Two of these blades make one rotor of a transport drone; it turns anticlockwise, seen from above, at up to 4,000 rpm. Each blade swings on a pivot 40 mm from the shaft, between friction washers 26 mm across and 20 mm apart. A metal sleeve, 19.9 mm outside, is bonded into the blade at the pivot. The hub's column reaches to 20 mm from the shaft. At full speed a blade lifts about 106 N. For stowing it folds in along the arm, where 500 mm from the pivot is free. It flies in rain and heat, and blades are replaced in pairs of equal weight. 960 a year.

Pull governs the root, not lift: I estimate 5.8 kN at 4,000 rpm. At 960 a year a mould pays for itself and gives blades of like weight. PBT with 30% glass stays stiff when wet, and the fibres lie along the pull.

The eye is 32 mm wide round a 20 mm bore. Its two sides are 6 mm wide and 20 mm high, with rounded outer edges, and carry about 26 MPa on average. I expect about 56 MPa at the bore's edge, against some 135 at break; a pull test must confirm it.

The blade ends 468 mm from the pivot, inside the stowing room. It is widest, 79 mm in plan, at 130 mm, and twists from 17.5 degrees there to 7 at the tip. Sections are thickest at 23% of the chord, which keeps the mass forward and helps against flutter. That still needs a whirl test.

Four grooves from below, about 3 mm wide, break up the thick root so it cools without voids. They leave 3.8 mm of skin on top.

The part in FreeCAD (millimetres):

```python
"""Upper propeller blade."""

import math
import FreeCAD as App
import Part
from FreeCAD import Vector

EYE_R = 16
EYE_T = 20
EYE_DRAFT = 1
EYE_BORE = 20
EYE_STRAIGHT = 5
BLADE_ROWS = [(-20, 16.3, -16.3, 0, 30, 1), (0, 16.3, -16.3, 0, 29, 1), (14, 16.3, -16.3, 0, 22.5, 0.95), (30, 17, -17.5, 2, 13.5, 0.7), (50, 21, -25, 7, 8.4, 0.4), (75, 26, -34, 12.5, 6.3, 0.25), (100, 29, -42, 16, 6.3, 0.12),
              (130, 31, -48, 17.5, 6.3, 0.04), (160, 30, -46, 16, 6.3, 0), (200, 29, -41, 14, 6.3, 0), (250, 27, -35, 12, 6.1, 0), (305, 25, -28, 10.5, 5.4, 0), (360, 23, -24, 9, 4.2, 0), (410, 21, -21, 8, 3.1, 0),
              (445, 18, -17, 7.5, 2.2, 0), (468, 11, -12, 7, 1.6, 0)]
BLADE_CAMBER, BLADE_EDGE, ROOT_L = 0.015, 0.6, 40
CORE_W, CORE_DRAFT, CORE_SKIN = 2.6, 1, 3.8  # grooves along the pull core the neck out from below
CORES = [((6.5, 11.5), (70, 13.5)), ((13.5, 3.7), (72, 6)), ((13.5, -3.7), (62, -2.5)), ((6.5, -11.5), (50, -11))]


def blade_point(row, along, side):
    """A point of a blade's section: along runs from the leading edge (0) to the trailing edge (1); side is 1 on the back, -1 on the face, 0 on the camber line."""
    x, lead, trail, angle, thick, full = row
    chord = lead - trail
    aerofoil = 3.25 * math.sqrt(along) * (1 - along) ** 1.7  # thickest at 23% of the chord, with its mass at 37%
    root = (1 - abs(2 * along - 1) ** 3) ** (1 / 3)
    camber = 4 * BLADE_CAMBER * chord * along * (1 - along) * min(angle / 8, 1)
    y = lead - along * chord
    half = (thick * (full * root + (1 - full) * aerofoil) + BLADE_EDGE * along**2) / 2
    return Vector(x, y, y * math.tan(math.radians(angle)) + camber + side * half)


def blade_section(row):
    steps = [math.sin(math.pi / 2 * k / 10) ** 2 for k in range(11)]
    points = [blade_point(row, s, 1) for s in steps[::-1]] + [blade_point(row, s, -1) for s in steps[1:]]
    curve = Part.BSplineCurve()
    curve.interpolate(Points=points, Parameters=[float(k) for k in range(len(points))])
    return Part.Wire([curve.toShape(), Part.makeLine(points[-1], points[0])])


def blade_eye():
    """The round eye, widening towards the blade, with draft both ways from its middle plane."""
    origin, up = Vector(0, 0, 0), Vector(0, 0, 1)
    top = EYE_T / 2
    draft = top * math.tan(math.radians(EYE_DRAFT))
    corner = Vector(EYE_STRAIGHT, EYE_R, 0)
    flare = Vector(ROOT_L, ROOT_L, 0) - corner
    turn = math.degrees(math.atan2(flare.y, flare.x))

    # sweep the sloping line of the wall around the outline
    slope = Part.makeLine(corner, Vector(EYE_STRAIGHT, EYE_R - draft, top))
    turned = slope.rotated(corner, up, turn)
    walls = [slope.extrude(Vector(-EYE_STRAIGHT, 0, 0)), slope.revolve(corner, up, turn), turned.extrude(flare)]
    walls += [wall.mirror(origin, Vector(0, 1, 0)) for wall in walls]
    walls.append(Part.makeLine(Vector(0, EYE_R, 0), Vector(0, EYE_R - draft, top)).revolve(origin, up, 180))
    shift = Vector(draft * math.sin(math.radians(turn)), -draft * math.cos(math.radians(turn)), top)
    low = corner + flare
    high = low + shift
    walls.append(Part.Face(Part.makePolygon([low, high, Vector(high.x, -high.y, high.z), Vector(low.x, -low.y, low.z), low])))

    rim = [e for wall in walls for e in wall.Edges if all(v.Z > top - 0.001 for v in e.Vertexes)]
    upper = walls + [Part.Face(Part.Wire(Part.sortEdges(rim)[0]))]
    lower = [face.rotated(origin, Vector(1, 0, 0), 180) for face in upper]
    shell = Part.Shell([face for shape in upper + lower for face in shape.Faces])
    return Part.Solid(shell)


def blade_form():
    """It turns anticlockwise, seen from above. The root is trimmed to a round eye with two flat faces."""
    waste = Part.makeBox(2 * ROOT_L - 2, 4 * ROOT_L, 2 * EYE_T, Vector(1 - ROOT_L, -2 * ROOT_L, -EYE_T))
    waste = waste.cut(blade_eye())
    form = Part.makeLoft([blade_section(row) for row in BLADE_ROWS], True, False, False, 8)
    return form.cut(waste)


def slot(start, end, radius, z):
    a, b = Vector(start[0], start[1], z), Vector(end[0], end[1], z)
    along = (b - a).normalize() * radius
    across = Vector(-along.y, along.x, 0)
    return Part.Wire([
        Part.LineSegment(a - across, b - across).toShape(),
        Part.Arc(b - across, b + along, b + across).toShape(),
        Part.LineSegment(b + across, a + across).toShape(),
        Part.Arc(a + across, a - along, a - across).toShape(),
    ])


def blade_cores(form):
    depth = EYE_T + 1
    wide = CORE_W / 2 + depth * math.tan(math.radians(CORE_DRAFT))
    limit = form.translated(Vector(0, 0, -CORE_SKIN))
    cores = []
    for start, end in CORES:
        core = Part.makeLoft([slot(start, end, CORE_W / 2, EYE_T / 2), slot(start, end, wide, EYE_T / 2 - depth)], True, True)
        cores.append(core.common(limit))
    return cores


def make_upper_blade():
    """It pulls 5.8 kN at 4,000 rpm. That is 56 MPa at the bore's flank even if the metal sleeve's bond lets go, against 135 at break; laden hover gives 25.

    Blades are weighed and fitted in pairs within 0.2 g, and each rotor is balanced with putty in a recess of its motor's turning part, not on the blades.
    """
    form = blade_form()
    solid = form
    for core in blade_cores(form):
        solid = solid.cut(core)
    return solid.cut(Part.makeCylinder(EYE_BORE / 2, 2 * EYE_T, Vector(0, 0, -EYE_T)))


result = make_upper_blade()
Part.show(result)
```
